- Bladed half of the suction fan in a window cleaning robot: 2,500 Pa at about 3 l/s, 22,000 rpm.
- Datum: fan axis, Z from the glass, mm. Air comes from the glass side.
- Fixed to a brass hub, 6 across from Z13 to 23.2, with a neck 5 across from Z17 to 19.
- A separate shroud closes the front. Its inner face runs from Z11.5 at R17 to Z14.5 at R32, and can be grooved 0.4 deep to match the blades.
- Turns anticlockwise, seen from the side away from the glass, in a well of R34.5, under a fixed, spoked plate at Z24; three screw heads, 5 mm across, hang from it at R8, down to Z21.9.
- The finished fan must be balanced by removing material here.
- Moist air with fine spray; 60,000 a year.

At R32 and 22,000 rpm the rim moves at 74 m/s. The wheel is of PBT with 30% glass. A free ring of it at that speed carries ρv² = 1,530 × 74² = 8.4 MPa, against a strength of over 100 MPa.

The wheel is moulded over the hub. The plastic fills the hub's neck, so it cannot slide off along the shaft. The back plate is 1.5 mm thick and lies at Z19.5 to 21.

Polycarbonate would be wrong round this hub. Cooling from 145 °C it shrinks 0.6% more than the brass, which would leave about 2,350 × 0.006 = 14 MPa in the 1.4 mm wall for good: all that it bears for long in clean air, and more than it bears wetted with window cleaner, so the wall could crack and let the wheel go at speed. PBT with 30% glass does not stress-crack like this, though it is less tough if a grain of grit comes through. The shroud's designer is asked for the same plastic, so that the two can be welded.

Eleven blades, 1.3 mm thick at the root, sweep back against the turn. They stand about 8 mm high near the eye and 5 mm at the rim, and reach 0.4 mm further into the shroud's grooves, which centre it for welding. All blades draw straight out of one mould half.

A ring 1 mm high on the back, near R31, is there to be trimmed for balance. It clears the fixed plate by 2 mm.

The part in build123d (millimetres):

```python
"""Impeller, of PBT with 30% glass: polycarbonate could crack round the brass hub."""

import math
from functools import cache
from build123d import *

DRAFT = 1
RIB_DRAFT = 0.6
IMPELLER_R, EYE_R, BLADES, BLADE_T, BLADE_GROOVE = 32, 17, 11, 1.3, 0.4
SHROUD_IN_Z = 11.5
SHROUD_OUT_Z = 14.5
BLADE_TOP_Z = 19.5
BACK_PLATE = 1.5
HUB_D, HUB_NOSE_D, HUB_NOSE_L, HUB_GRIP, HUB_GROOVE_D, HUB_GROOVE_Z = 6, 4.3, 0.8, 0.02, 5, (17, 19)
CARRIER_Z = 24
FAN_SHAFT_D = 3
FAN_HUB_Z = 13


def polar(radius, angle):
    return radius * math.cos(math.radians(angle)), radius * math.sin(math.radians(angle))


MIDDLE = [(0, 0)]
CUT = Mode.SUBTRACT


def prism(sketch, z0, z1, draft=DRAFT, mode=Mode.ADD, blend=0, bevel=0):
    """The sketch at z0, narrowing by the draft toward z1, where blend rounds the edge or bevel chamfers it."""
    with BuildPart() as block:
        extrude(sketch, abs(z1 - z0), taper=draft)
        if blend or bevel:
            (fillet if blend else chamfer)(block.faces().sort_by(Axis.Z)[-1].edges(), blend or bevel)
    solid = block.part if z1 > z0 else block.part.mirror(Plane.XY)
    return add(solid.moved(Pos(0, 0, z0)), mode=mode)


def holes(spots, d, z0, z1, draft=0, lead=0):
    """Holes from their mouth at z0 to z1, with a lead-in chamfer."""
    mouth = [(d / 2 + lead, z0), (d / 2, z0 + math.copysign(lead, z1 - z0))] if lead else [(d / 2, z0)]
    with BuildPart() as core:
        turned((0, z0), *mouth, (d / 2 - abs(z1 - z0) * math.tan(math.radians(draft)), z1), (0, z1))
    with Locations(*spots):
        add(core.part, mode=CUT)


def turned(*profile, mode=Mode.ADD):
    """A profile of (radius, z) points revolved about Z."""
    with BuildSketch(Plane.XZ) as sketch:
        Polygon(*profile, align=None)
    return revolve(sketch.sketch, Axis.Z, mode=mode)


def shroud_z(radius):
    return SHROUD_IN_Z + (SHROUD_OUT_Z - SHROUD_IN_Z) * (radius - EYE_R) / (IMPELLER_R - EYE_R)


def blades(thick, sink):
    """Swept back against the turn, to leave at 47 degrees; their edges lie that far under the shroud's face."""
    with BuildSketch() as blade:
        with BuildLine():
            arc = ThreePointArc(polar(EYE_R + 1.5, 0), polar(25, -28), polar(IMPELLER_R - 0.8, -41), mode=Mode.PRIVATE)
        SlotArc(arc, thick)
    with BuildPart() as wheel:
        with PolarLocations(0, BLADES):
            prism(blade.sketch, BLADE_TOP_Z, SHROUD_IN_Z - sink, RIB_DRAFT)
        turned((0, 0), (IMPELLER_R + 1, 0), (IMPELLER_R + 1, shroud_z(IMPELLER_R + 1) - sink), (EYE_R, SHROUD_IN_Z - sink), (0, SHROUD_IN_Z - sink), mode=CUT)
    return wheel.part


@cache
def make_impeller_hub():
    """Knurled and moulded in; it is pressed on the shaft, and carries the nut's clamp to the bearing."""
    r, low, high, shoulder = HUB_D / 2, *HUB_GROOVE_Z, CARRIER_Z - HUB_NOSE_L
    with BuildPart() as hub:
        turned((0, FAN_HUB_Z), (r, FAN_HUB_Z), (r, low), (HUB_GROOVE_D / 2, low), (HUB_GROOVE_D / 2, high), (r, high), (r, shoulder),
               (HUB_NOSE_D / 2, shoulder), (HUB_NOSE_D / 2, CARRIER_Z), (0, CARRIER_Z))
        holes(MIDDLE, FAN_SHAFT_D - HUB_GRIP, CARRIER_Z, FAN_HUB_Z, lead=0.2)
    return hub.part


@cache
def make_impeller():
    """The finished fan unit is balanced to G6.3 by trimming the land on the back plate."""
    top, boss = BLADE_TOP_Z + BACK_PLATE, HUB_D / 2 + 1.4
    with BuildPart() as impeller:
        add(blades(BLADE_T, BLADE_GROOVE))
        turned((HUB_GROOVE_D / 2, FAN_HUB_Z + 1.5), (boss - 0.1, FAN_HUB_Z + 1.5), (boss, BLADE_TOP_Z - 1.2), (boss + 1.2, BLADE_TOP_Z), (IMPELLER_R, BLADE_TOP_Z),
               (IMPELLER_R, top), (IMPELLER_R - 0.5, top), (IMPELLER_R - 0.6, top + 1), (IMPELLER_R - 1.9, top + 1), (IMPELLER_R - 2, top),
               (boss, top), (boss - 0.1, top + 1.5), (HUB_GROOVE_D / 2, top + 1.5))
        add(make_impeller_hub(), mode=CUT)
    return impeller.part


result = make_impeller()
```
